- Needed: 60,000 a year of the wheel that takes drive from the second pinion in a micro servo and passes it to a pinion on its own axis.
- Mating pinion: 7 teeth, module 0.3, 20 degrees, shift +0.58, at 5.55 mm centres. Ratio 30:7.
- Own pinion: steel, with tooth stubs 3.24 mm across and 1.5 mm long, entering from above up to a shoulder. The joint is permanent.
- Load: 0.15 N m at worst, so 33 N at the teeth.
- The output's 2.5 mm journal stands 6.0 mm from this axis.
- Height: 2.05 mm between the wheels below and above, with the lower one at the top of its float. The stubs begin 0.2 mm above it.
- Greased, slow running.

The teeth are the hard part: 33 N on a single tooth of module 0.3, 1.5 mm wide, bends its root with about 300 MPa. That is about the yield point of free-cutting brass, and far more than it bears for long. So the wheel is 42CrMo4, quenched and tempered, which yields above 700 MPa.

The bore is reamed to 3.2 mm, which leaves 0.04 mm of interference on the stubs. The 0.15 N m are 94 N at the bore, which at a friction of 0.1 take about 130 MPa of pressure under the stubs, as these touch little more than half of the bore. The interference is over 1% of the diameter and presses the bore to its yield, so the steel gives several times that; even brass would hold.

It is turned and reamed from bar, then hobbed. The 30 teeth are shifted by -0.58, the opposite of the pinion's shift, which keeps the centres at 5.55 mm. The tip diameter is 9.25 mm, so the teeth pass the output's journal with 0.13 mm to spare. The backlash allowance is 0.02 mm.

The wheel is a plain disc, 1.5 mm thick, to use the stubs' full length. A 0.1 mm chamfer at the top of the bore leads the pinion in.

CAD program (CadQuery, mm):

```python
"""Third wheel."""

from math import acos, cos, pi, radians, sin, tan
import cadquery as cq


def stage(wheel_teeth, module, pressure_angle, shift, backlash):
    """Wheel of a stage. The shift works against undercut of the pinion."""
    tip_d = round(module * (wheel_teeth + 2 * (1 - shift)), 2)
    return wheel_teeth, module, pressure_angle, -shift, tip_d, backlash


FAST_TEETH = {"module": 0.3, "pressure_angle": 20, "shift": 0.58}  # they would be finer, but this is the smallest hob
THIRD_WHEEL = stage(30, **FAST_TEETH, backlash=0.02)
BREAK = 0.1
THIRD_FACE = 1.5
THIRD_SEAT_D = 3.2


def tooth_plan(teeth):
    """Involute teeth with round roots, the first of them on +X."""
    count, module, pressure_angle, shift, tip_d, backlash = teeth
    alpha, pitch_r = radians(pressure_angle), module * count / 2
    base_r, root_r, tip_r = pitch_r * cos(alpha), pitch_r - module * (1.25 - shift), tip_d / 2
    thickness = module * (pi / 2 + 2 * shift * tan(alpha)) - backlash

    def half_angle(r):
        roll = acos(min(base_r / r, 1))
        return thickness / (2 * pitch_r) + tan(alpha) - alpha - tan(roll) + roll

    def at(r, angle):
        return r * cos(angle), r * sin(angle)

    radii = [base_r + (tip_r - base_r) * f for f in (0, 0.03, 0.12, 0.3, 0.6, 1)]
    land, foot, step = half_angle(tip_r), half_angle(base_r), 2 * pi / count
    plan = cq.Workplane("XY").moveTo(*at(base_r, -foot))
    for k in range(count):
        mid = k * step
        plan = (
            plan.spline([at(r, mid - half_angle(r)) for r in radii[1:]], includeCurrent=True)
            .threePointArc(at(tip_r, mid), at(tip_r, mid + land))
            .spline([at(r, mid + half_angle(r)) for r in reversed(radii[:-1])], includeCurrent=True)
            .threePointArc(at(root_r, mid + step / 2), at(base_r, mid + step - foot))
        )
    return plan.close()


teeth = THIRD_WHEEL
face = THIRD_FACE
bore = THIRD_SEAT_D

result = (
    tooth_plan(teeth)
    .extrude(face)
    .faces(">Z")
    .workplane(origin=(0, 0, face))
    .hole(bore)
    .faces(">Z")
    .edges(cq.selectors.NearestToPointSelector((0, 0, face)))
    .chamfer(BREAK)
)
```
